Wearers of this walking exoskeleton often feel nothing in their feet, and a 4 mm steel plate stands beside the foot inside each shoe; the pad keeps foot and steel apart. Seen from the side, from the ankle axis, the steel reaches 32 mm to front and rear and starts 23 mm down. A flange runs on to 85 mm forward, its top edge falling from 56 mm down to 72, with a 20 mm radius where it leaves the upright part. The plate's screws are flush. Above it another pad of 22 mm radius, centred on the ankle axis, swings 15 degrees each way in the same layer, and the insole's top lies 80 mm down. It works in a warm, damp shoe, and 200 are needed a year.

The pad has to be soft, thin enough for a shoe and wider than the steel's exposed edges. I cut it from 6 mm foam sheet and glue it on.

It runs from 35 mm behind the axis to 88 mm ahead, so it laps the steel's rear and front ends by 3 mm. Its front edge steps down and follows the flange's slope. In the corner between the two, the steel has a radius of 20 mm. With the 3 mm radius of its other corners, the foam's lap would shrink to 1.4 mm there, so that corner of the foam has a 17 mm radius, which keeps the 3 mm.

The top edge is 20 mm below the axis, with a hollow of 23 mm radius about the axis in its middle. The pad above has a 22 mm radius about that axis, so 1 mm stays free at every ankle angle. For the same reason the foam cannot lap the steel's top edge in the middle: within 12 mm of the axis the lap shrinks, and right below the axis foam and steel are flush. Toward both ends there is room for the full 3 mm. A straight top edge 23 mm below the axis would be simpler to cut, but it would leave the steel's two top corners with no lap, where 3 mm is needed beside a foot that may not feel them.

The bottom edge ends 1.5 mm above the insole. All corners are rounded. The pad is flat with no hand: turned over, it fits the other foot.

The part in FreeCAD (millimetres):

```python
"""Stirrup pad."""

import FreeCAD as App
import Part
from FreeCAD import Vector
import math

STIRRUP_HALF = 32
ANKLE_H = 88
FOOT_T = 4
STIRRUP_TOP = 23
FLANGE_ROOT = 56
FLANGE_END = 85
FLANGE_H = 16
INSOLE_T, FOOT_PAD_T, PAD_LAP = 4, 6, 3  # foam over all metal that faces the foot; how far it laps an edge


def corners(shape, points):
    """The upright edges of a plate centred on z = 0 that stand at the given points."""
    return [e for e in shape.Edges if any(e.CenterOfMass.distanceToPoint(Vector(x, y, 0)) < 1e-3 for x, y in points)]


rear, front, low = -STIRRUP_HALF - PAD_LAP, FLANGE_END + PAD_LAP, FOOT_T + INSOLE_T + 1.5 - ANKLE_H
top = PAD_LAP - STIRRUP_TOP
inside = (-rear, 2 * PAD_LAP - FLANGE_ROOT)
outside = [(rear, low), (rear, top), (-rear, top), (front, FLANGE_H + PAD_LAP - ANKLE_H), (front, low)]

outline = [Vector(x, y, -FOOT_PAD_T / 2) for x, y in outside[:3] + [inside] + outside[3:]]
pad = Part.Face(Part.makePolygon(outline + outline[:1])).extrude(Vector(0, 0, FOOT_PAD_T))
pad = pad.makeFillet(20 - PAD_LAP, corners(pad, [inside]))  # the steel's radius here is 20

# hollow that stays 1 mm clear of the pad above
pad = pad.cut(Part.makeCylinder(STIRRUP_TOP, FOOT_PAD_T, Vector(0, 0, -FOOT_PAD_T / 2)))
hollow = math.sqrt(STIRRUP_TOP**2 - top**2)
pad = pad.makeFillet(3, corners(pad, outside + [(-hollow, top), (hollow, top)]))

result = pad
Part.show(result)
```
